Job: the upper half of the mount that holds a racing quadcopter's motor on its arm. 12,000 a year.

Origin: where the motor's axis crosses the arm's axis; x outward along the arm, z up, mm. The arm is a 14 mm tube with a 12 mm bore; it ends at x = 11 and has a 3 mm hole in its top at x = 0. The motor's flat base, 23 across, sits at z = 14.5. It has M3 threads 3 deep at (±8, 0) and (0, ±9.5), and needs a recess 5.6 across and 1.5 deep under its shaft. The lower half has its rim at z = -0.5 and holes for M2 x 14 screws at (±7.5, ±11), whose heads bear at z = -5.5. The motor's wires loop up outside the arm's end; keep within x = 14 there.

The rotor pulls up with 10 N and twists with 0.1 N m. The two halves must grip the tube, and the motor must stand upright. Repairs will open the joint often.

Ribs, bosses and a round seat in one small piece, 12,000 times a year, call for injection moulding. I take PA6-GF30 for stiffness, with 0.6 degree draft.

A 3 mm plate carries the motor, and four ribs bring it down onto the tube. The feet stop at z = 0.2, so 0.7 stays open to the lower half and the screws grip the tube, not each other's rims. A tapered peg fills the tube's hole and sets the motor upright.

Two motor screws lie over the tube. Between plate and tube there is 4.5, enough for their heads; they go in before the tube. The other two pass bosses 7 deep beside it.

The four ears take brass inserts, for repeated opening. Thrust puts only 10 / 4 = 2.5 N on each, but tightening puts far more. The inserts therefore enter from above and have flanges: the screws pull them home and cannot draw them out.

The part in CadQuery (millimetres):

```python
"""Mount cap."""

import cadquery as cq

DRAFT = 0.6
M2_CLEAR, M3_CLEAR = 2.4, 3.2
INSERT_D, INSERT_L = 3, 4  # heat-set insert M2
FLANGE_D, FLANGE_T = 4, 0.5  # of the motor mount's inserts
TUBE_D, TUBE_BORE = 14, 12
PEG_D = 3
BOSS_U, BOSS_V, BOSS_D = 7.5, 11, 5.5
SADDLE_L = 22
BOSS_TOP = 8.6
CAP_FOOT = 0.2
CAP_TOP, CAP_T, SIDE_BOSS_H = 14.5, 3, 7
RIB_U, RIB_T, RIB_W = (4.2, 11), 2, 17.6
COLLAR_R, COLLAR_L = 8.5, 1.2
CLIP_ROOM, CLIP_DEPTH = 5.6, 1.5  # under the motor's circlip
MOTOR_HOLES = [(-8, 0), (8, 0), (0, -9.5), (0, 9.5)]
MOUNT_BOSSES = [(u, v) for u in (-BOSS_U, BOSS_U) for v in (-BOSS_V, BOSS_V)]


def both_sides(points):
    return [(side * x, y) for x, y in points for side in (-1, 1)]


def level(z):
    return cq.Workplane("XY", origin=(0, 0, z))


def along_tube(radius):
    return cq.Workplane("YZ").circle(radius).extrude(SADDLE_L, both=True)


def collar_step():
    """What is cut from the cap's inner rib to leave a collar round the tube."""
    return (
        level(CAP_TOP)
        .moveTo(-RIB_U[1] - RIB_T / 2 - 5 * COLLAR_L / 2, 0)
        .rect(5 * COLLAR_L, RIB_W + 8)
        .extrude(-CAP_TOP, taper=DRAFT)
        .cut(along_tube(COLLAR_R))
    )


def ear_scallops():
    """What is cut from the cap above its four ears."""
    return (
        level(BOSS_TOP)
        .pushPoints(MOUNT_BOSSES)
        .circle(BOSS_D / 2 + 0.1)
        .extrude(CAP_TOP - BOSS_TOP, taper=-DRAFT)
    )


# motor seat
cap = (
    level(CAP_TOP)
    .circle(11.7)
    .extrude(-CAP_T, taper=DRAFT)
    .moveTo(0, 0)
    .rect(2 * RIB_U[1], RIB_W - 2)
    .extrude(-CAP_T, taper=DRAFT)
)

# four ribs that bear on the tube, a bridge for the peg, and the walls that carry the ears
cap = (
    cap.pushPoints(both_sides([(u, 0) for u in RIB_U]))
    .rect(RIB_T, RIB_W)
    .extrude(CAP_FOOT - CAP_TOP, taper=DRAFT)
    .moveTo(-RIB_U[1] - COLLAR_L, 0)
    .rect(RIB_T, RIB_W)
    .extrude(CAP_FOOT - CAP_TOP, taper=DRAFT)
    .moveTo(0, 0)
    .rect(2 * RIB_U[0], PEG_D + 0.6)
    .extrude(CAP_FOOT - CAP_TOP, taper=DRAFT)
    .rarray(2 * BOSS_U, 16.5, 2, 2)
    .rect(6.4, 3)
    .extrude(CAP_FOOT - CAP_TOP, taper=DRAFT)
    .cut(collar_step())
    .cut(ear_scallops())
)

# ears
cap = cap.union(
    level(BOSS_TOP)
    .pushPoints(MOUNT_BOSSES)
    .circle(BOSS_D / 2)
    .extrude(CAP_FOOT - BOSS_TOP, taper=DRAFT)
)

# bosses for the two motor screws beside the tube
cap = (
    cap.pushPoints(MOTOR_HOLES[2:])
    .circle(3)
    .extrude(-SIDE_BOSS_H, taper=DRAFT)
    .pushPoints([(0, -7.5), (0, 7.5)])
    .rect(8, 2.4)
    .extrude(-SIDE_BOSS_H, taper=DRAFT)
    .cut(along_tube(TUBE_D / 2))
)

# tapered peg that fills the tube's hole and sets the motor upright
peg = cq.Solid.makeCone(
    PEG_D / 2 - 0.15, PEG_D / 2 + 0.02, 1.5, pnt=cq.Vector(0, 0, TUBE_BORE / 2 - 0.2)
)
cap = cap.union(cq.Workplane(obj=peg))

# room for the two screw heads over the tube
cap = cap.cut(
    level(CAP_TOP - CAP_T)
    .pushPoints(MOTOR_HOLES[:2])
    .circle(2.95)
    .extrude(-CAP_TOP / 2, taper=-DRAFT)
)

cap = (
    cap.copyWorkplane(level(CAP_TOP))
    .pushPoints([(0, 0)])
    .hole(CLIP_ROOM, CLIP_DEPTH)
    .pushPoints(MOTOR_HOLES)
    .hole(M3_CLEAR, SIDE_BOSS_H)
)

# the inserts go in from above, so that the screws draw their flanges home
cap = (
    cap.copyWorkplane(level(BOSS_TOP))
    .pushPoints(MOUNT_BOSSES)
    .cboreHole(M2_CLEAR, INSERT_D, INSERT_L + 0.5, BOSS_TOP)
    .pushPoints(MOUNT_BOSSES)
    .hole(FLANGE_D, FLANGE_T)
)

result = cap
```
